Three rows of uprights hold flat devices in a rack. The rack is put together on the bench and then fixed to a deck from above. This part joins the uprights.

- Datum: deck surface, centre of the rack.
- Deck: M5 threads at x = ±55, y = ±205, 12.7 mm deep.
- Right wall: foot 12 × 440 mm at x = 92, with M5 threads at y = −190, 0 and 190.
- Left fence: foot 12 × 170 mm at x = −92, y = 100, with M5 threads at y = 48 and 152.
- Middle: a rail 16 mm wide and 12 mm high at x = 0, with posts on it whose M5 threads lie at y = ±52 and ±156. Their screws pass the rail.
- A hand may push the top of any upright with 100 N, 82 mm above this part.
- It must lie flat on the deck. Dry room, 200 a year.

The uprights are screwed on from below, and the part still has to lie flat, so all nine of their screws are countersunk. The part is one plate of 6061, 200 × 440 × 8 mm, which extends 2 mm past the outer faces of wall and fence.

A post hangs on a single screw. It tips about the edge of its 16 mm rail: 100 × 82 / 8 = about 1,000 N in one M5 screw. The head takes 3.1 mm of the thickness, and the 4.9 mm above it shears at 1,000 / (π × 5.5 × 4.9) = 12 MPa.

Four plain 5.5 mm holes for the deck screws lie in the open lanes between the rows, where a key reaches them. The plate is sawn from flat bar, drilled, countersunk and left bright. All holes are square to the plate, so drilling jigs are enough.

The part in build123d (millimetres):

```python
"""Rack base."""

from functools import cache
from build123d import *

CLEAR = {2: 2.4, 2.5: 2.9, 3: 3.4, 4: 4.5, 5: 5.5, 6: 6.6, 8: 9}  # ISO 273, medium
SUNK = 2.24  # ISO 10642: head diameter over thread diameter
RACK_BASE = (200, 440, 8)
RACK_SCREWS = (110, 410)
RACK_WALL = (12, 440, 82)
RACK_ROWS, WALL_SCREWS, FENCE_Y, FENCE_ROWS = (-156, -52, 52, 156), (-190, 0, 190), 100, (-52, 52)
ON_FLOOR = (Align.CENTER, Align.CENTER, Align.MIN)
HANGING = (Align.CENTER, Align.CENTER, Align.MAX)


def pair(span, y=0):
    return [(-span / 2, y), (span / 2, y)]


def corners(width, depth):
    return pair(width, -depth / 2) + pair(width, depth / 2)


def above(z):
    """A face that looks up; places on it are (x, y)."""
    return Plane.XY.offset(z)


def below(z=0):
    """A face that looks down; places on it are (x, -y)."""
    return Plane((0, 0, z), (1, 0, 0), (0, 0, -1))


def holes(face, places, diameter, depth):
    with Locations(face), Locations(*places):
        Cylinder(diameter / 2, depth, align=HANGING, mode=Mode.SUBTRACT)


def countersinks(face, places, screw, depth):
    holes(face, places, CLEAR[screw], depth)
    with Locations(face), Locations(*places):
        Cone(screw / 2, SUNK * screw / 2, (SUNK - 1) * screw / 2, align=HANGING, mode=Mode.SUBTRACT)


def rack_screws():
    """Places of the screws that hold wall and fence, and of those that hold the posts, from under the rack's base."""
    edge = (RACK_BASE[0] - RACK_WALL[0]) / 2 - 2
    return [(edge, y) for y in WALL_SCREWS] + [(-edge, FENCE_Y + y) for y in FENCE_ROWS], [(0, y) for y in RACK_ROWS]


@cache
def make_rack_base():
    with BuildPart() as base:
        Box(*RACK_BASE, align=ON_FLOOR)
        holes(above(RACK_BASE[2]), corners(*RACK_SCREWS), CLEAR[5], RACK_BASE[2])
        countersinks(below(), [(x, -y) for row in rack_screws() for x, y in row], 5, RACK_BASE[2])
    return base.part


result = make_rack_base()
```
